This part closes an opening of 320 × 310 mm, with 6 mm corners, in the 8 mm aluminium floor of a 520 kg outdoor robot, and carries the control electronics, about 3 kg, which come down with it for service. The electronics stand on four rubber feet with M6 studs 8 mm long, at 125 mm to each side and 135 mm to front and rear of the opening's centre. The floor's underside is 110 mm above the ground; a 2.5 mm rubber gasket, squeezed to 2 mm, seals the joint to IP54, at least 90 mm must stay clear below, and the robot may come to rest on a stone. Twelve are needed a year.

A stone is the hard case, so the hatch seats against the floor from below: the ground then pushes it onto its seat and not against its screws. If the whole 5.1 kN rests on a 40 mm patch, 8 mm plate sees about 3F/(2πt²) × 3.4 = 130 MPa, under the 193 MPa yield of 5052-H32.

The plate overlaps the opening by 24 mm all round, 368 × 358 mm, with 12 mm corners. Sixteen M5 screws lie in the middle of that overlap, at most 86 mm apart, to press the gasket evenly. Their heads are countersunk, so nothing hangs below to catch, and 100 mm of ground clearance remains.

Four M6 threads through the plate take the feet's studs over their whole 8 mm. The outline is laser cut; countersinks and threads follow.

The part in CadQuery (millimetres):

```python
"""Hatch."""

import cadquery as cq

FLOOR_T = 8
HATCH, HATCH_LAP = (320, 310), 24
HATCH_SCREWS = [(i * (HATCH[0] + HATCH_LAP) / 4, j * (HATCH[1] + HATCH_LAP) / 4) for i in range(-2, 3) for j in range(-2, 3) if 2 in (abs(i), abs(j))]
MOUNTS = [(x, y) for x in (-125, 125) for y in (-135, 135)]
CLEAR = {3: 3.4, 4: 4.5, 5: 5.5, 6: 6.6, 8: 9, 10: 11, 12: 13.5}


def countersunk(body, d, spots):
    """Clearance holes for ISO 10642 heads."""
    return (
        body.faces("<Z")
        .workplane(origin=(0, 0, 0))
        .pushPoints(spots)
        .cskHole(CLEAR[d], 2 * 1.12 * d, 90)
    )


part = (
    cq.Workplane("XY")
    .box(*[side + 2 * HATCH_LAP for side in HATCH], FLOOR_T, centered=(True, True, False))
    .edges("|Z")
    .fillet(12)
)
part = countersunk(part, 5, HATCH_SCREWS)
part = part.faces("<Z").workplane(origin=(0, 0, 0)).pushPoints(MOUNTS).hole(6)

result = part
```
